At the top of a lifting mast, a chain idler must hang from the mast's cap and be adjustable for chain stretch. Measured from the idler's centre, in the chain's plane, the cap's underside is 82 mm up and the cap is 8 mm thick; it has 9 mm holes 20 mm to each side and an M8 thread in the middle, all in the chain's plane. The idler runs on a 12 mm bolt, and its bearing's hub ends 25 mm behind that plane. The mast's front wall is 40 mm ahead, and a trolley passes 85 mm behind. The two chain runs together pull down with 1,400 N, and 2,800 N at peak. Adjustment is done from above the cap; 300 are built yearly.

Screws from above and a bolt from the side call for an angle. I bend it from 8 mm S235, 68 mm wide, with a bend radius of 12 mm.

The upright leg meets the idler's hub and carries its M12 bolt. The top leg reaches forward over the chain and has two M8 threads right above it. The screws pull in line with the chain, so the hanger does not swing when the load comes on.

The leg's middle is 29 mm behind that line. At 1,400 N this bends it with 41 N m, or 69 MPa beside the 12.5 mm bolt hole, and 137 MPa at peak. A 5 mm leg would reach about 330 MPa at peak and yield.

The 8 mm also gives the screws a full diameter of thread. The top lies 18 mm under the cap, which is the room for taking up stretch. It is left plain in the middle, where a set screw from the cap can press on it and lock the adjustment.

CAD program (FreeCAD, mm):

```python
"""Tensioner, drawn where it hangs in the mast: z counts up from the floor, and +y points to the rear. The idler's centre is at (0, CHAIN_Y, IDLER_Z)."""

import math

import FreeCAD as App
import Part
from FreeCAD import Vector

CHAIN_PITCH, CHAIN_LINKS, TEETH, CHAIN_Y, SPROCKET_Z = 12.7, 328, 17, 245, 265  # 08B-1
CHAIN_C = (CHAIN_LINKS - TEETH) / 2 * CHAIN_PITCH
IDLER_Z = SPROCKET_Z + CHAIN_C
TENSIONER_T, TENSIONER_Y, TENSIONER_TOP, TENSION_X = 8, 270, 2304, 20

radius = 12  # inside the bend
outer = radius + TENSIONER_T
half_width = TENSION_X + 14
front, bottom = CHAIN_Y - 16, IDLER_Z - 22
y, z = TENSIONER_Y - radius, TENSIONER_TOP - outer  # the bend's centre


def point(py, pz):
    """A point of the section, on the sheet's -x side."""
    return Vector(-half_width, py, pz)


def bend(r):
    """The quarter arc of the bend with that radius, from the top to the rear."""
    d = r * math.sqrt(0.5)
    return Part.Arc(point(y, z + r), point(y + d, z + d), point(y + r, z)).toShape()


section = Part.Wire([
    Part.makeLine(point(front, TENSIONER_TOP), point(y, TENSIONER_TOP)),
    bend(outer),
    Part.makeLine(point(y + outer, z), point(y + outer, bottom)),
    Part.makeLine(point(y + outer, bottom), point(y + radius, bottom)),
    Part.makeLine(point(y + radius, bottom), point(y + radius, z)),
    bend(radius),
    Part.makeLine(point(y, z + radius), point(front, z + radius)),
    Part.makeLine(point(front, z + radius), point(front, TENSIONER_TOP)),
])
hanger = Part.Face(section).extrude(Vector(2 * half_width, 0, 0))

for s in (-1, 1):
    hanger = hanger.cut(Part.makeCylinder(8 / 2, TENSIONER_T + 2, Vector(s * TENSION_X, CHAIN_Y, TENSIONER_TOP + 1), Vector(0, 0, -1)))
hanger = hanger.cut(Part.makeCylinder(12.5 / 2, TENSIONER_T + 2, Vector(0, TENSIONER_Y + TENSIONER_T + 1, IDLER_Z), Vector(0, -1, 0)))

result = hanger
Part.show(result)
```
